If a pallet runs off the side of our rail vehicle where no station stands, the vehicle begins to tip. This piece catches the rail and holds it down. It must also be quick to disengage, so that a crane can lift the vehicle off.

It is fixed under a guide roller. The roller's axis has an M10 thread from below and a 28 mm washer, whose underside is 149 above the floor. The rail's flank lies 63.5 from the axis, or 66.5 on the other rail. It has a groove 20 deep, from 134 to 152 above the floor. In normal running nothing may touch. Cross ties pass below, with their tops at 130.

Expect 0.45 kN on each piece, and 1.45 kN in a shock. Each vehicle has eight, so 800 a year.

Disengaging by a turn needs only one slackened screw, so I make the hook a disc with one side cut off. Its radius of 80 reaches 16.5 into the groove on one rail and 13.5 on the other, and the round edge keeps that depth if the hook is clamped a little askew. The flat lies 25 from the axis. Turned to the rail, it clears the flank by at least 38.

At 10 thick the hook runs from 139 to 149, with 3 above it in the groove and 5 below. At the screw, 1.45 kN × 80 mm on 2.3 cm³ gives about 50 MPa, so S235 is enough.

The screw is countersunk, since a hexagon head would leave less than 3 mm over the ties, where the flush one leaves 9. The blank is cut by laser, drilled, countersunk, tumbled to take off sharp edges, and zinc plated.

The model, in FreeCAD:

```python
"""Lift hook. Origin on the face that lies on the washer, +z down to the floor. With its flat turned to the rail, it lets a crane lift the vehicle off."""

import FreeCAD as App
import Part
from FreeCAD import Vector

BUSH_SHOULDER_D = 28
HOOK_R, HOOK_FLAT, HOOK_T = 80, 25, 10
Z = Vector(0, 0, 1)


def holes(d, depth, way, points):
    """Round holes that enter at the points and run along way."""
    return [Part.makeCylinder(d / 2, depth, Vector(*p), way) for p in points]


def lead_in(d, size, z, way):
    """The chamfer of a bore on the z axis, which enters at z and runs up (1) or down (-1)."""
    return Part.makeCone(d / 2 + size, d / 2, size, Vector(0, 0, z), Z * way)


GUIDE_WASHER = (BUSH_SHOULDER_D, 10.5, 8)
HOOK_SINK = 22.4  # for the head of ISO 10642 M10

hook = Part.makeCylinder(HOOK_R, HOOK_T)
hook = hook.cut(Part.makeBox(HOOK_R, 2 * HOOK_R, HOOK_T, Vector(HOOK_FLAT, -HOOK_R, 0)))
corners = [e for e in hook.Edges if abs(e.CenterOfMass.x - HOOK_FLAT) < 1e-4 and abs(e.Length - HOOK_T) < 1e-4]
hook = hook.makeFillet(10, corners)
hook = hook.cut(holes(GUIDE_WASHER[1], HOOK_T, Z, [(0, 0, 0)]))
hook = hook.cut(lead_in(GUIDE_WASHER[1], (HOOK_SINK - GUIDE_WASHER[1]) / 2, HOOK_T, -1))

result = hook
Part.show(result)
```
